- Purpose: carries the pull of a spray gun's trigger to its paint needle.
- It spans the trigger's two cheeks through 7 mm holes. The cheeks are 1.5 mm thick, 19.9 mm apart inside and 22.9 mm outside.
- The 3 mm needle runs fore and aft through the middle of the span. Behind the pin, the needle carries a collar 5.9 mm across, which the pin pushes.
- The pin swings with the trigger on a radius of 20.3 mm, from 10° ahead of plumb to 3° behind, while the needle stays level. It drops by 0.3 mm on the way.
- Worst load: 443 N at the middle, when a painter pulls hard against the stop.
- It must come out sideways for cleaning.
- Paint and gun wash; 30 a year.

The needle has to pass through the pin at the very place where it bends most. A 4.4 mm hole clears the 3 mm needle through the drop and the tilt, and still leaves metal on both sides for the 5.9 mm collar to bear on.

What is left beside the hole has a section modulus of about 5.5 mm³. The load gives 443 × 21.4 / 4 = 2,370 N·mm, so the stress is about 430 MPa. Soft stainless would yield; 420 is turned, drilled in a jig, hardened and then ground to 6.96 mm.

A low head, 9.2 mm across, stops the pin against one cheek. Past the other cheek a groove with a 5 mm root takes a spring clip. There are 23 mm between head and groove, 0.1 more than the trigger's width, so the pin can turn and let its hole follow the needle.

The part in OpenSCAD (millimetres):

```openscad
// Cross pin.

$fn = 96;

PAD_HALF = 9.8;
TRIGGER_T = 1.5;
TRIGGER_HALF = PAD_HALF + 0.15;
CROSS_PIN_D = 7;
CROSS_PIN_HOLE = 4.4;
TRIGGER_OUT = TRIGGER_HALF + TRIGGER_T;
PIN_GRIP = 2 * TRIGGER_OUT + 0.1;
PIN_OUTSIDE = [
    [CROSS_PIN_D / 2 - 0.3, -PIN_GRIP - 2],
    [CROSS_PIN_D / 2 - 0.02, -PIN_GRIP - 1.7],
    [CROSS_PIN_D / 2 - 0.02, 0],
    [4.6, 0],
    [4.6, 0.4],
    [3.5, 1.3]
];
PIN_GROOVE = [2.5, -PIN_GRIP - 0.8, 0.8];  // DIN 6799 5

// Revolves the section between an outer profile and the axis.
module turned(outside) {
    bottom = outside[0][1];
    top = outside[len(outside) - 1][1];
    rotate_extrude()
        polygon(concat(outside, [[0, top], [0, bottom]]));
}

module groove(root, start, width) {
    rotate_extrude()
        translate([root, start])
            square([10, width]);
}

difference() {
    turned(PIN_OUTSIDE);
    groove(PIN_GROOVE[0], PIN_GROOVE[1], PIN_GROOVE[2]);
    translate([-5, 0, -TRIGGER_OUT])
        rotate([0, 90, 0])
            cylinder(d = CROSS_PIN_HOLE, h = 10);  // for the needle
}
```
